Needed: the trailing arm that joins a delivery robot's drive wheel to its chassis, 600 a year. Datum: the wheel's axis; x runs toward the pivot, z along the axle from the arm's mid-plane.

- Hub motor axle: 16 mm, 30 mm long up to its shoulder, with one flat 6.5 mm from the axis, facing −x. Peak torque 10 N m.
- A flat clamp plate squeezes that flat with four M5 screws at y ±13, z ±8. They reach in 9.5 mm.
- Pivot pin: 16 mm, parallel, at x 108. It runs in two flanged bushes, 18 mm outside, 11 mm long under a 1 mm flange, with 32.2 mm between the end faces.
- Shock absorber: lower eye 13.5 wide at x 32, on an 8 mm pin. It leans 23° toward the pivot and swings up to 5° each way.
- Tyre force: up to 660 N, 43 mm outboard.
- Room: wheel rim at z 20.5, chassis plate at z −17, cover 27 mm below the pivot.

Axle, shock and pivot must lie parallel in one stiff piece, so the arm is milled from aluminium flat bar, 40 high and 30 thick. The 30 mm matches the axle's length, and with two bush flanges it leaves 0.2 mm of end play on the pin.

The axle lies in a slot open at the end. The arm stops 6 mm behind the axis, so the flat stands 0.5 mm proud and the clamp plate squeezes the axle, not the arm. The four M5 threads are 13 mm deep.

The shock's eye sits in a slot 14 wide, in the arm's mid-plane, so the spring does not twist the arm. The slot is 34 long, which frees the leaning shank. Two cheeks of 8 mm remain. At the pin hole they see 660 × 32 = 21 N m from the tyre and, in braking, up to 10 N m more from the motor. Together that is 31 N m, which is 7 MPa in bending. The tyre's offset adds 28 N m of twist, which is less than 30 MPa even if each cheek takes its half alone.

At the pivot, 7 mm of metal stands beyond the 18 H7 bush seat. All pin seats have lead-ins of 0.5 mm.

The model, in CadQuery:

```python
"""Carrier. The drive wheel's arm: x runs from the axle to the pivot. The axle's flat stands proud of the end, so that the clamp squeezes it."""

import math
import cadquery as cq

TAP_DRILL = {3: 2.5, 4: 3.3, 5: 4.2, 6: 5, 10: 8.5}
LEAD = 0.5  # lead-in chamfers


def mirrored(*points):
    return [(s * x, y) for x, y in points for s in (1, -1)]


def quartered(x, y):
    return mirrored((x, -y), (x, y))


AXLE_D = 16
AXLE_FLAT = 6.5
ARM_T = 30
ARM_W = 40
ARM_L = 108
ARM_END = 16
SHOCK_AT, SHOCK_SLOT = 32, (34, 14)  # the shock's lower eye along the arm, from the axle, and the slot that takes it
CLEVIS_D = 8
PIVOT_D = 16
BUSH_WALL = 1
BUSH_SEAT = PIVOT_D + 2 * BUSH_WALL  # H7
CLAMP_GAP = 0.5
CLAMP_HOLES = quartered(8, 13)
CLAMP_TAP = 13
CLAMP_DRILL = 16


def tapped_hole(m, tap, drill):
    """A blind tapped hole with its drill's point, down from z = 0."""
    r = TAP_DRILL[m] / 2
    return (
        cq.Workplane("XZ")
        .polyline([(0, 0), (0, -drill - r * math.tan(math.radians(31))), (r, -drill), (r, -tap), (m / 2, -tap), (m / 2, 0)])
        .close()
        .revolve(360, (0, 0), (0, 1))
    )


end = CLAMP_GAP - AXLE_FLAT
axle_seat = cq.Workplane("XY", origin=(end, 0, -ARM_T / 2)).slot2D(AXLE_D - 2 * end, AXLE_D).extrude(ARM_T)
shock_slot = cq.Workplane("XZ", origin=(SHOCK_AT, ARM_W / 2, 0)).slot2D(*SHOCK_SLOT).extrude(ARM_W)

# the arm with its reamed seats and their lead-ins, then the slots
carrier = (
    cq.Workplane("XY", origin=(0, 0, -ARM_T / 2))
    .moveTo((ARM_L + ARM_END + end) / 2, 0)
    .rect(ARM_L + ARM_END - end, ARM_W)
    .pushPoints([(ARM_L, 0)])
    .circle(BUSH_SEAT / 2)
    .pushPoints([(SHOCK_AT, 0)])
    .circle(CLEVIS_D / 2)
    .extrude(ARM_T)
    .edges("%CIRCLE")
    .chamfer(LEAD)
    .cut(axle_seat)
    .cut(shock_slot)
)

clamp_hole = tapped_hole(5, CLAMP_TAP, CLAMP_DRILL).rotate((0, 0, 0), (0, 1, 0), -90)
for z, y in CLAMP_HOLES:
    carrier = carrier.cut(clamp_hole.translate((end, y, z)))

result = carrier
```
